In a motor's holding brake this magnet body houses the coil and the springs: unpowered, the springs push a steel armature away with 558 N, and at 21.6 V the coil must pull it back across 0.15 mm when new and 0.35 mm when worn. Its back sits on an aluminium shield, in an 82 mm bore 10 mm deep, with three M4 screws from behind at 37.5 mm radius that react 12.7 N m, and a 25 mm shaft turns through it. The armature is 90 mm across with a 28 mm bore, the potted coil is a ring 46.3 mm inside, 67.7 mm outside and 14.4 mm long with two leads in a 4 mm sleeve, the six springs are 7.5 mm across and work at 9.65 mm length, three M4 screws at 39.5 mm radius hold the brake's front plate, and 6,000 are needed a year.

The body is the magnet's iron, so it is low-carbon steel, turned from bar, with window, pockets and slot milled and the pole face ground flat.

A window from 23 to 34 mm radius and 15 mm deep takes the coil with 0.15 mm round it. Behind it 6.5 mm of steel is left. At the window's inner edge that is 2π × 23 × 6.5 = 940 mm² for the flux, close to the inner pole's 1,046 mm².

The pilot is 82 mm across, but in front of the shield the body widens to 90 mm. The wider outer pole has room for six spring pockets, 7.9 mm across and 9.5 mm deep, with about 1.5 mm of steel on either side. With the 0.15 mm gap the springs then stand at 9.65 mm.

The slot for the leads, 4 mm wide and 6 mm deep, is open to the pole face, so coil and leads drop in together and nothing is threaded through a hole.

CAD program (OpenSCAD, mm):

```openscad
// Brake body. z = 0 is its back, on the rear shield.

$fn = 96;
FN_LARGE = 288;
eps = 0.01;

LEAD_IN = 0.5;
SCREW = 4;
TAP_DRILL = 3.3;
PITCH = 0.7;
DRILL_POINT = 140;
SPIGOT_PLAY = 0.04;
DISH_DEEP = 10;
BRAKE_D = 82;
BRAKE_RIM_D = 90;
BRAKE_BORE = 28;
BRAKE_L = 21.5;
BRAKE_CIRCLE_R = 39.5;
BRAKE_MOUNT_R = 37.5;
BRAKE_SCREW_ANGLE = 30;
BRAKE_TAP_DEEP = 7.5;
BRAKE_LEAD_D = 4;
BRAKE_LEAD_DEEP = 6;
WINDOW_IN_R = 23;
WINDOW_OUT_R = 34;
WINDOW_DEEP = 15;
SPRINGS = 6;
SPRING_POCKET_D = 7.9;
SPRING_POCKET = 9.5;

function rise(length, degrees) = length * tan(degrees);

// A blind hole with the drill's point, entering at the origin along -z.
module drilled(d, deep) {
    rotate_extrude()
        polygon([
            [0, eps],
            [0, -deep - rise(d / 2, 90 - DRILL_POINT / 2)],
            [d / 2, -deep],
            [d / 2, eps]
        ]);
}

function drill_depth(tapped) = tapped + 3 * PITCH;

// A blind thread and the tap drill's hole under it.
module tapped(deep) {
    union() {
        drilled(TAP_DRILL, drill_depth(deep));
        translate([0, 0, -deep])
            cylinder(d = SCREW, h = deep + eps);
    }
}

// The pilot, which sits in the rear shield, and the wider outer pole.
pilot = (BRAKE_D - SPIGOT_PLAY) / 2;
rim = BRAKE_RIM_D / 2;
step = DISH_DEEP + LEAD_IN;
brake_rim_line = [
    [pilot - LEAD_IN, 0],
    [pilot, LEAD_IN],
    [pilot, step],
    [rim - LEAD_IN, step],
    [rim, step + LEAD_IN],
    [rim, BRAKE_L - LEAD_IN],
    [rim - LEAD_IN, BRAKE_L]
];

module window() {
    translate([0, 0, BRAKE_L - WINDOW_DEEP])
        linear_extrude(WINDOW_DEEP + eps)
            difference() {
                circle(WINDOW_OUT_R, $fn = FN_LARGE);
                circle(WINDOW_IN_R, $fn = FN_LARGE);
            }
}

difference() {
    rotate_extrude($fn = FN_LARGE)
        polygon(concat([[BRAKE_BORE / 2, 0]], brake_rim_line, [[BRAKE_BORE / 2, BRAKE_L]]));

    window();

    translate([-BRAKE_LEAD_D / 2, WINDOW_OUT_R - 1, BRAKE_L - BRAKE_LEAD_DEEP])
        cube([BRAKE_LEAD_D, BRAKE_RIM_D / 2, BRAKE_LEAD_DEEP + eps]);

    for (k = [0 : SPRINGS - 1])
        rotate([0, 0, k * 360 / SPRINGS])
            translate([BRAKE_CIRCLE_R, 0, BRAKE_L - SPRING_POCKET])
                cylinder(d = SPRING_POCKET_D, h = SPRING_POCKET + eps);

    for (k = [0 : 2])
        rotate([0, 0, BRAKE_SCREW_ANGLE + 120 * k]) {
            translate([BRAKE_CIRCLE_R, 0, BRAKE_L])
                tapped(BRAKE_TAP_DEEP);
            translate([BRAKE_MOUNT_R, 0, 0])
                rotate([180, 0, 0])
                    tapped(BRAKE_TAP_DEEP);
        }
}
```
